- Passes a drive shaft's turn to a mitre gear in a robot's wrist, and steadies a thinner shaft inside.
- x runs from the wrist centre toward the motors.
- Gear: bore 17, 3 mm key, set screw opposite at x = 199, hub back at x = 203.5.
- Bearings: 17 × 30 × 7 at x = 204 to 211; 20 × 27 × 4 at x = 272 to 276, slid on from the front.
- Drive shaft: 17 mm, plugs in from behind up to x = 314, with a loose 3 mm key at x = 317 to 327 that must not fall out. This shaft ends at x = 330.
- Inner shaft: 10 mm, right through, in a needle bearing 14 × 14.
- Room: 26 mm bore between the bearings; 24 mm beyond x = 281.
- 1.7 N m peak, 3,900 rpm. Greased at the gear. 800 a year.

The shaft is a sleeve between two others, so I start from drawn C45 tube with an 11 mm bore. The 10 mm shaft then passes with 0.5 mm all round.

The outside steps up toward the rear: 17 mm for gear and first bearing, 19.5 mm as its shoulder, 20 mm for the second bearing, then 22 mm. That is the most the 24 mm room allows with 1 mm clear. Both bearings slide on from the front.

The rear end is bored 17 mm, 18 deep, as the socket, and ahead of it just under 14 mm for the needle bearing.

The socket's keyway is slotted from the rear, stroke by stroke, since a broach can't pass the narrower bore ahead. It stays closed outward, with 1.1 mm of wall. It clears the key by 0.2 mm, so the key can't climb out of its seat. A 3.5 mm cross hole at its end gives the tool its run-out and lets the chips out. The key carries 1.7 / 0.0085 = 200 N. In front are a key seat and a flat for the set screw.

The model, in CadQuery:

```python
"""Gear shaft. The wrist's input for axis 5; it also carries the needle bearing of the inner shaft.

The program's z is the brief's x: from the wrist centre toward the motors. The keys lie on the program's +x side.
"""

import cadquery as cq

LEAD_IN = 0.5
TIGHT_BORE = 0.01
BELT_PITCH = 5
PULLEY_TEETH = 25
MITRE_BACK = 26
MITRE_PIN = 21.5
BEARINGS = {"6704": (20, 27, 4)}
NEEDLE_BEARING = (10, 14, 14)  # HK 1014 2RS
NEEDLE_BORE = NEEDLE_BEARING[1] - 0.015  # the middle of N6, which a drawn cup asks
SHIM = 0.5  # DIN 988; the pack behind each mitre gear is chosen from the measured seats, 0.2 to 0.8, and sets the cone's apex within 0.05
KEY_WIDE, KEY_LONG, KEY_DEEP, KEY_ROOM = 3, 10, 1.8, 0.3  # DIN 6885 key in all shafts of the wrist's drives
WRIST_BELT_TEETH = 96
CROSS_X = (WRIST_BELT_TEETH - PULLEY_TEETH) * BELT_PITCH / 2
MIDDLE_BEARING = CROSS_X + MITRE_BACK + SHIM
SOCKET_END = 330
PLUG_LONG = 18
PLUG_FLOAT = 2
MIDDLE_SEAT = 17
MIDDLE_BORE = 11
STEADY_BEARING, STEADY_SEAT = 272, BEARINGS["6704"][0]
STEADY_SHOULDER = STEADY_BEARING + BEARINGS["6704"][2]
GEAR_SHAFT = [
    (MIDDLE_SEAT + TIGHT_BORE, 191.5, MIDDLE_BEARING + 7),
    (STEADY_SEAT - 0.5, MIDDLE_BEARING + 7, STEADY_BEARING),
    (STEADY_SEAT + TIGHT_BORE, STEADY_BEARING, STEADY_SHOULDER),
    (22, STEADY_SHOULDER, SOCKET_END),
]
NEEDLE_SEAT = SOCKET_END - PLUG_LONG - NEEDLE_BEARING[2]
FLAT_DEEP = 0.5
SOCKET_KEY = (KEY_WIDE, 1.1)
SOCKET_KEYWAY = (SOCKET_END + PLUG_FLOAT - PLUG_LONG, SOCKET_END)


def shaft_profile(lands, edge=0.3):
    """The turned outline of a stepped shaft, with a chamfer at each end."""
    points = [(d / 2, z) for d, start, end in lands for z in (start, end)]
    (r0, z0), (r1, z1) = points[0], points[-1]
    return [(r0 - edge, z0), (r0, z0 + edge), *points[1:-1], (r1, z1 - edge), (r1 - edge, z1)]


# socket, needle seat and bore, from the socket's mouth inward
socket_r, needle_r = MIDDLE_SEAT / 2, NEEDLE_BORE / 2
socket_floor = SOCKET_END - PLUG_LONG
inside = [
    (socket_r + LEAD_IN, SOCKET_END),
    (socket_r, SOCKET_END - LEAD_IN),
    (socket_r, socket_floor),
    (needle_r + LEAD_IN, socket_floor),
    (needle_r, socket_floor - LEAD_IN),
    (needle_r, NEEDLE_SEAT),
    (MIDDLE_BORE / 2, NEEDLE_SEAT),
    (MIDDLE_BORE / 2, GEAR_SHAFT[0][1]),
]
shaft = (
    cq.Workplane("XZ")
    .polyline(shaft_profile(GEAR_SHAFT) + inside)
    .close()
    .revolve(360, (0, 0, 0), (0, 1, 0))
)

key_seat = (
    cq.Workplane("YZ", origin=(MIDDLE_SEAT / 2 - KEY_DEEP, 0, CROSS_X + 20))
    .slot2D(KEY_LONG, KEY_WIDE, 90)
    .extrude(KEY_DEEP + 0.5)
)

# on the side of the shaft that is away from its key
set_flat = (
    cq.Workplane("YZ", origin=(-(MIDDLE_SEAT / 2 - FLAT_DEEP), 0, CROSS_X + MITRE_PIN))
    .slot2D(16, 4.6)
    .extrude(-1)
)

chip_hole = (
    cq.Workplane("YZ", origin=(GEAR_SHAFT[-1][0] / 2, 0, SOCKET_KEYWAY[0]))
    .circle(3.5 / 2)
    .extrude(-3.5)
)

# the slot in the socket for a parallel key that stands on +x
reach = MIDDLE_SEAT / 2 + SOCKET_KEY[1] + KEY_ROOM
keyway = cq.Workplane("XY", origin=(0, 0, SOCKET_KEYWAY[0])).box(
    reach, SOCKET_KEY[0], SOCKET_KEYWAY[1] - SOCKET_KEYWAY[0], centered=(False, True, False)
)

result = shaft.cut(key_seat).cut(set_flat).cut(chip_hole).cut(keyway)
```
